The lifting frame of an underwater crawler swings through about 36 degrees on two pins, one on each side. Measured inward from the outer lug's outer face, each pin passes the lug from 0 to 8 mm, the frame's two bronze bushes from 10.5 to 34.5 and from 49.5 to 73.5, and a tower plate from 76 to 88. All bores are reamed to 20 mm. The cylinders load each pin with up to 6.5 kN across its axis. It must stay in place, yet come out from the outside after years in silty fresh water. A 36 mm washer with an M8 bolt is available for the inner end. With two pins in each machine, 120 are made a year.

Bending governs here. Each bush passes on 3.25 kN, and the inner one acts 20.5 mm from the middle of the tower plate, so the moment is about 65 N m. A 19.92 mm pin has a modulus of 776 mm³, which gives 84 MPa. Stainless steel 316 carries that and, in silty water, is less likely to pit in the bushes than 304.

It is turned from bar, 0.08 under the bores, so it slides through four of them in line. The shank is 88 long and ends flush with the tower plate. A head of 27 × 4 rests on the lug outside, and the washer bolted to the other end keeps the pin in.

Both ends have an M8 thread, 14 deep. The inner one takes the washer's bolt. The outer one is for a puller, because a pin stuck with silt has nothing else to grip. A 1 mm chamfer leads the inner end through the bushes.

The part in CadQuery (millimetres):

```python
"""Pivot pin."""

import math
import cadquery as cq

PITCH = {3: 0.5, 4: 0.7, 5: 0.8, 6: 1.0, 8: 1.25, 10: 1.5, 12: 1.75, 16: 2.0, 20: 2.5}  # ISO metric coarse
SLIP = 0.04


def tan(a): return math.tan(math.radians(a))


RAIL_Y = 300
PIN_D = 20
PIN_THREAD = (8, 14)
LUG_T = 8
TOWER_Y = 222
TOWER_T = 12


def tap_drill(d):
    return round(d - PITCH[d] + 0.01, 1)


def tap(d, depth):
    """Blind thread down from the origin, drilled three pitches deeper."""
    core, floor = tap_drill(d), depth + 3 * PITCH[d]
    return (
        cq.Workplane("XZ")
        .polyline([
            (0, 0), (d / 2, 0), (d / 2, -depth), (core / 2, -depth),
            (core / 2, -floor), (0, -floor - core / 2 / tan(59)),
        ])
        .close()
        .revolve(360, (0, 0, 0), (0, 1, 0))
    )


PIVOT_PIN_L = RAIL_Y + LUG_T / 2 - TOWER_Y + TOWER_T / 2
length = PIVOT_PIN_L

d = PIN_D - 2 * SLIP
pin = cq.Workplane("XY").circle(d / 2).extrude(-length).faces("<Z").chamfer(1)
head = cq.Workplane("XY").circle(27 / 2).extrude(4).faces(">Z").chamfer(1)
thread = tap(*PIN_THREAD)

result = (
    pin.union(head)
    .cut(thread.mirror("XY").translate((0, 0, -length)))
    .cut(thread.translate((0, 0, 4)))
)
```
